- The rim of a bench robot's left side frame: it gives the flat side plate depth and forms the left front and rear posts.
- Datum: the side plate's inner face, the machine's mid-depth and the bench.
- The side plate is 590 mm deep and runs from 46 to 706 mm high, with 30 mm corners; the band follows its edge and is welded to it.
- The front pane's edge stands 39 mm inboard. A tapped tab for its screws is spot-welded inside the front post.
- Foot studs M8 pass up through the floor 20 mm inboard, at ±217. Tapped foot plates lie inside on the floor and are welded in.
- The rear wall lies on the back and needs M4 threads 25 mm inboard, at heights 120, 380 and 645. Its screws also earth the side frame.
- Cross members inside leave 3 mm from the outer outline.
- The machine weighs 57 kg; rocking, one foot can carry 280 N.
- 150 a year.

A closed hoop stiffens the thin side plate all round and gives finished posts in one piece. I cut a strip of 2 mm DC01 about 2440 mm long, with its holes, roll the four corners to 30 mm outside and weld the seam. It is powder coated only once the side plate, the foot plates and the pane's tab are welded on. The holes and seats of the wall nuts are masked bare, because the frame is earthed through them. At 2 mm it leaves 1 mm between its inside and the cross members, which takes up coating and rolling error.

The band is 38 mm wide, so its edge stops 1 mm short of the front pane.

The floor has two 9 mm clearance holes for the M8 studs. It needs no thread there, because the foot plates inside carry the 280 N and spread it. A 2 mm sheet is also too thin for a good M4 thread, so the back has three 5.4 mm holes for clinch nuts. All holes lie on flat stretches, clear of the rolled corners, so they can be cut before rolling.

The part in CadQuery (millimetres):

```python
"""Left band. x runs outboard from its inboard edge to the side plate at 38; the back is at -y; z counts from the bench."""

import cadquery as cq

CLEAR = {2.5: 2.9, 3: 3.4, 4: 4.5, 5: 5.5, 8: 9}
CLINCH_HOLE = {3: 4.2, 4: 5.4}


def grid(xs, ys):
    return [(x, y) for x in xs for y in ys]


def pair(half, middle=0):
    return middle - half, middle + half


SIDE, FACE, BOTTOM, TOP, CORNER = 325, 295, 46, 706, 30  # half width, half depth, heights, corner radius
SHEET = 2
POST = 285  # inner edge of the side frames
INNER = SIDE - SHEET
FOOT_X, FOOT_Y = 303, 217
FEET = grid(pair(FOOT_X), pair(FOOT_Y))
WALL_HOLES = grid(pair(298), (120, 380, 645))


def panel(inset=0):
    """A rounded block across the band, inset from its outside."""
    return (
        cq.Workplane("YZ", origin=(0, 0, (BOTTOM + TOP) / 2))
        .rect(2 * (FACE - inset), TOP - BOTTOM - 2 * inset)
        .extrude(INNER - POST)
        .edges("|X")
        .fillet(CORNER - inset)
    )


foot_holes = (
    cq.Workplane("XY", origin=(0, 0, BOTTOM))
    .pushPoints([(x - POST, y) for x, y in FEET[2:]])
    .circle(CLEAR[8] / 2)
    .extrude(SHEET)
)
wall_holes = (
    cq.Workplane("XZ", origin=(0, -FACE, 0))
    .pushPoints([(x - POST, z) for x, z in WALL_HOLES[3:]])
    .circle(CLINCH_HOLE[4] / 2)
    .extrude(-SHEET)
)

band = panel().cut(panel(SHEET)).cut(foot_holes).cut(wall_holes)

result = band
```
